Robot forearms for a food line end in pivots, and this is the fitting that joins tube to pivot. 400 are needed a year, and each one is swung at speed, so every gram counts.

- Tube: titanium, 25 mm outside, 1 mm wall. Its end stands 22 mm from the pivot's axis, and it is welded on.
- Pivot: a 15 mm shaft square to the tube, with two bearings 15 × 24 × 5 mm. Their inner rings measure 24 mm over the outer faces, with a spacer between.
- A lip seal 18 × 24 × 3 mm lies outside each bearing.
- The neighbour on the shaft begins 4 mm from the inner ring's face and must not be touched.
- Up to 1,700 N along the tube, both ways.
- Hot jets and caustic foam must reach neither the bearings nor the tube's inside.

A titanium tube can only be welded to titanium, and the part must be light, so it is turned and milled from grade 2 bar.

The barrel is 30 mm long: 24 mm of bearings and spacer, and 3 mm of seal at each end. That leaves 1 mm to the neighbour. At 30 mm diameter it has a 3 mm wall round the 24 mm seats.

A 28 mm sleeve runs out to 58 mm from the axis and holds 36 mm of tube. Its bore is blind and stops at 22 mm, so 10 mm of solid metal parts the tube from the bearing seats and nothing gets in. At 1,700 N the tube itself carries only 23 MPa.

The seats are bored after welding, which would pull them out of round. A shoulder of 18.6 mm bore stands between them and centres the spacer. One seat is 0.2 mm deeper, so that only one outer ring touches the shoulder and the bearings do not fight each other.

CAD program (FreeCAD, mm):

```python
"""Forearm eye."""

import FreeCAD as App
import Part
from FreeCAD import Vector

LEAD_IN = 0.5
EYE_BEARING = dict(d=24, width=5, seal=3, spacer=18)  # 6802-2RS, stainless, behind a lip seal of its own diameter
SEAT_PRESS, SPACER_PLAY, FAR_SEAT = 0.01, 0.6, 0.2  # M7 seats; the shoulder centres the spacer; the far seat is deeper, so that only one bearing is located
EYE_D, SLEEVE_FLOOR, SLEEVE_PLAY = 30, 22, 0.1
FOREARM_EYE = dict(width=30, sleeve=28, length=58, tube=25)


def section(*points):
    """A turned piece's half section from points (radius, z)."""
    corners = [Vector(r, 0, z) for r, z in points]
    return Part.Face(Part.makePolygon(corners + corners[:1]))


def bearing_bore(stack, d, width, seal, spacer):
    """The half section of the seats for two bearings and their seals, with a shoulder between."""
    end, seat, near, shoulder = stack / 2 + seal, (d - SEAT_PRESS) / 2, stack / 2 - width, (spacer + SPACER_PLAY) / 2
    return section((0, end), (seat + LEAD_IN, end), (seat, end - LEAD_IN), (seat, near), (shoulder, near), (shoulder, FAR_SEAT - near), (seat, FAR_SEAT - near),
                   (seat, LEAD_IN - end), (seat + LEAD_IN, -end), (0, -end))


def eye(width, sleeve, length, tube):
    part = Part.makeCylinder(EYE_D / 2, width, Vector(0, 0, -width / 2)).rotated(Vector(0, 0, 0), Vector(0, 0, 1), 180)
    part = part.fuse(Part.makeCylinder(sleeve / 2, length, Vector(0, 0, 0), Vector(1, 0, 0)))
    part = part.cut(Part.makeCylinder((tube + SLEEVE_PLAY) / 2, length - SLEEVE_FLOOR, Vector(SLEEVE_FLOOR, 0, 0), Vector(1, 0, 0)))  # blind, so that nothing gets into the tube
    bore = bearing_bore(width - 2 * EYE_BEARING["seal"], **EYE_BEARING).revolve(Vector(0, 0, 0), Vector(0, 0, 1), 360)
    return part.cut(bore).removeSplitter()


result = eye(**FOREARM_EYE)
Part.show(result)
```
